We need the small gear on the motor that swings a robot arm about its first axis.

All heights are from the motor's flange face, along the shaft. The shaft is 22 mm thick and 48 long. Its 6 mm key lies from 14 to 45, with its top 13.5 mm from the axis. The gear meets a wheel of 78 teeth, module 2, pressure angle 20°, whose face lies from 35 to 49. The axes are 100 mm apart. Motor and gear go in together through a 56 mm hole.

The motor gives up to 22 N m for seconds, in both directions, at up to 3,300 rpm. The pair runs in grease. The wheel drives a 32.54:1 reducer, which divides the pair's backlash by that much; the rest shows in the arm's accuracy. The gear must not creep along the shaft. Quantity: 200 a year.

A centre distance of 100 with module 2 and 78 teeth leaves 22 teeth. The tip circle is then 48 mm, which passes the 56 mm hole.

At 22 N m the teeth carry 22 / 0.022 = 1,000 N. Over the wheel's 14 mm face that is 1,000 / (14 × 2 × 0.33) = about 110 MPa at the root. 42CrMo4 takes this easily; the teeth are induction hardened against wear from constant reversing.

The toothed part is 18 mm wide, from 33 to 51, so it covers the wheel by 2 mm on each side and needs no exact setting. Each tooth space is only 0.1 mm wider than nominal, to keep backlash low.

Behind the teeth is a plain hub, 37 mm across, which lies below the tooth roots, so the hob runs out freely. An M5 set screw in the hub presses on the key and stops the gear from creeping. The blank is turned, the keyway broached, the teeth hobbed, and the bore ground after hardening.

CAD program (build123d, mm):

```python
"""J1 pinion."""

import math
from dataclasses import dataclass, replace
from build123d import *

METRIC = {3: (0.5, 3.4, 5.5, 2.5), 4: (0.7, 4.5, 7, 3), 5: (0.8, 5.5, 8.5, 4), 6: (1, 6.6, 10, 5), 8: (1.25, 9, 13, 6), 10: (1.5, 11, 16, 8),
          16: (2, 17.5, 24, 14)}
LEAD_IN = 0.5  # chamfer at the bore's ends and on the outer edges


def polar(r, angle):
    return r * math.cos(math.radians(angle)), r * math.sin(math.radians(angle))


def axis_at(origin, z, x=None):
    return Location(Plane(origin, x_dir=x, z_dir=z))


def outline(points, at=Plane.XY):
    """A face through corners (u, v). A third number rounds the corner, or chamfers it if negative."""
    spots, ends, edges = [Vector(p[0], p[1]) for p in points], [], []
    for k, (p, here) in enumerate(zip(points, spots)):
        size = p[2] if len(p) > 2 else 0
        a, b = (spots[k - 1] - here).normalized(), (spots[(k + 1) % len(spots)] - here).normalized()
        half = math.radians(a.get_angle(b)) / 2
        back = size / math.tan(half) if size > 0 else -size
        ends.append((here + a * back, here + (a + b).normalized() * (size / math.sin(half) - size) if size > 0 else None, here + b * back))
    for (start, crown, end), (onward, _, _) in zip(ends, ends[1:] + ends[:1]):
        if crown is not None:
            edges.append(Edge.make_three_point_arc(start, crown, end))
        elif (end - start).length > 1e-6:
            edges.append(Edge.make_line(start, end))
        if (onward - end).length > 1e-6:
            edges.append(Edge.make_line(end, onward))
    return at * Face(Wire(edges))


def oblong(u0, u1, v0, v1, r=0, at=Plane.XY):
    return outline([(u0, v0, r), (u1, v0, r), (u1, v1, r), (u0, v1, r)], at)


def spin(profile, at=Location(), mode=Mode.ADD, arc=360):
    """Revolves a half section (r, z) about the z of at."""
    revolve(at * outline(profile, Plane.XZ), Axis(Plane(at).origin, Plane(at).z_dir), arc, mode=mode)


def block(x0, x1, y0, y1, z0, z1, r=0, at=Location(), mode=Mode.ADD):
    extrude(at * oblong(x0, x1, y0, y1, r, Plane.XY.offset(z0)), z1 - z0, dir=Plane(at).z_dir, mode=mode)


@dataclass(eq=False)
class Holes:
    """Like holes. Each place lies in the face that the tool enters, with z pointing out. kind: drill, sink (flat floor), ream or tap."""
    places: tuple
    d: float
    depth: float
    kind: str = "drill"
    through: bool = True
    fine: float = 0
    beyond: float = 0  # how far the drill goes on, if the hole is a passage
    cone: float = 0  # diameter of its countersink

    @property
    def pitch(self):
        return self.fine or METRIC[self.d][0]

    @property
    def drill(self):
        size = self.d - {"tap": self.pitch if self.kind == "tap" else 0, "ream": 0.2}.get(self.kind, 0)
        step = 0.25 if size > 13 and self.kind == "ream" else 0.05
        return round(round(size / step) * step, 2)

    @property
    def drilled(self):
        """Depth of the drill's full diameter."""
        return self.depth + (self.beyond or (0 if self.through else 2 * self.pitch if self.kind == "tap" else 1 if self.kind == "ream" else 0))

    def moved(self, place):
        return replace(self, places=tuple(place * p for p in self.places))

    def cutters(self):
        r, core = self.d / 2, self.drill / 2
        mouth = [(self.cone / 2 + 0.2, 0.2), (r, r - self.cone / 2)] if self.cone else [(r, 0.2)]
        half = [(0, 0.2), *mouth, (r, -self.depth - 0.2 * self.through)]
        if self.through or self.kind == "sink":
            half += [(0, half[-1][1])]
        else:
            half += [(core, -self.depth), (core, -self.drilled)] * (core < r) + [(0, -self.drilled - 0.6 * core)]
        tool = Solid.revolve(outline(half, Plane.XZ), 360, Axis.Z)
        return [tool.moved(p) for p in self.places]


def holes(at, spots, d, depth, kind="drill", through=True, fine=0, beyond=0):
    return Holes(tuple(at * Pos(*s) for s in spots), d, depth, kind, through, fine, beyond)


def drill(groups):
    for group in groups:
        add(group.cutters(), mode=Mode.SUBTRACT)


def gear_outline(module, teeth, backlash, z):
    """Involute teeth of 20 degrees, with a gap on +x."""
    pitch_r = module * teeth / 2
    base, root, tip = pitch_r * math.cos(math.radians(20)), pitch_r - 1.25 * module, pitch_r + module
    involute = lambda r: math.tan(a := math.acos(min(base / r, 1))) - a
    gap = lambda r: math.degrees(math.pi / teeth / 2 + backlash / pitch_r / 2 - involute(pitch_r) + involute(r))
    radii = [max(base, root) + (tip - max(base, root)) * k / 4 for k in range(5)]
    spot = lambda r, angle: Vector(*polar(r, angle), z)
    edges, step = [], 360 / teeth
    for k in range(teeth):
        a = k * step
        for side in (-1, 1):
            edges.append(Edge.make_spline([spot(r, a + side * gap(r)) for r in radii]))
            if base > root:
                edges.append(Edge.make_line(spot(root, a + side * gap(base)), spot(base, a + side * gap(base))))
        edges.append(Edge.make_three_point_arc(spot(root, a - gap(radii[0])), spot(root, a), spot(root, a + gap(radii[0]))))
        edges.append(Edge.make_three_point_arc(spot(tip, a + gap(tip)), spot(tip, a + step / 2), spot(tip, a + step - gap(tip))))
    return Face(Wire(edges))


KEY_W = 6
J1_MODULE = 2
J1_PINION_TEETH = 22
J1_BACKLASH = 0.1
PINION_TEETH_Z, PINION_TIP = (33, 51), J1_MODULE * (J1_PINION_TEETH + 2) / 2  # in the motor's frame
PINION = [(11.01, 16, -LEAD_IN), (18.5, 16, -LEAD_IN), (18.5, PINION_TEETH_Z[0]), (PINION_TIP, PINION_TEETH_Z[0], -LEAD_IN),
          (PINION_TIP, PINION_TEETH_Z[1], -LEAD_IN), (11.01, PINION_TEETH_Z[1], -LEAD_IN)]
KEYWAY_TOP, PINION_SCREW_Z = 13.8, 24
PINION_HOLES = [holes(axis_at((18.5, 0, PINION_SCREW_Z), (1, 0, 0)), [(0, 0)], 5, 18.5 - KEYWAY_TOP, "tap")]

with BuildPart() as pinion:
    spin(PINION)
    extrude(gear_outline(J1_MODULE, J1_PINION_TEETH, J1_BACKLASH, 0), PINION_TEETH_Z[1], dir=(0, 0, 1), mode=Mode.INTERSECT)
    block(0, KEYWAY_TOP, -KEY_W / 2 - 0.01, KEY_W / 2 + 0.01, 0, PINION_TEETH_Z[1], mode=Mode.SUBTRACT)
    drill(PINION_HOLES)

result = pinion.part
```
